- One stands before and one behind a drone's battery and keeps it from sliding when the aircraft lands nose or tail first.
- Datum: top of the floor, a 3 mm sheet that can be drilled.
- The battery weighs 5 kg, is 182 mm wide and lies on pads 5 mm above the floor. Its lower edges are rounded to 4 mm.
- A rubber pad, 12 mm high and 3 mm thick, is stuck to the side that faces the battery.
- To change the battery, the user lifts it over the front one. There are 23 mm free above it, part of which the main leads need.
- Load: 100 N against the pad.
- 300 a year, at little cost.

Height is the trade-off: tall enough to catch the pack above its rounded edge, low enough to lift it over. The edge ends 9 mm above the floor. An upright of 12.7 mm catches the pack over the next 3.7 mm, and the user lifts it about 9 mm, which leaves 14 mm for the leads.

A stock 6061 angle, 19.05 x 12.7 x 2 mm, has that height. It is sawn to 90 mm and drilled in a jig, with no other work. The upright also takes the whole 12 mm pad.

The 100 N act about 9 mm above the foot. Over 90 mm of 2 mm wall that bends the upright to 15 MPa. The long leg lies on the floor, pointing away from the battery, with two 3.4 mm holes 44 mm apart. They are 8 mm from the face that carries the pad, so an M3 screw head clears the upright.

CAD program (CadQuery, mm):

```python
"""Battery stop. Along x, with its foot toward +y."""

import cadquery as cq

M3_CLEAR = 3.4
STOP_FOOT = 19.05
STOP_H = 12.7
STOP_WALL = 2
STOP_L = 90
STOP_SCREW = (8, 22)
STOP_SCREWS = [(side * STOP_SCREW[1], STOP_SCREW[0]) for side in (1, -1)]

stop = (
    cq.Workplane("YZ")
    .polyline(
        [
            (0, 0),
            (STOP_FOOT, 0),
            (STOP_FOOT, STOP_WALL),
            (STOP_WALL, STOP_WALL),
            (STOP_WALL, STOP_H),
            (0, STOP_H),
        ]
    )
    .close()
    .extrude(STOP_L / 2, both=True)
)
screws = (
    cq.Workplane("XY")
    .pushPoints(STOP_SCREWS)
    .circle(M3_CLEAR / 2)
    .extrude(STOP_WALL)
)

result = stop.cut(screws)
```
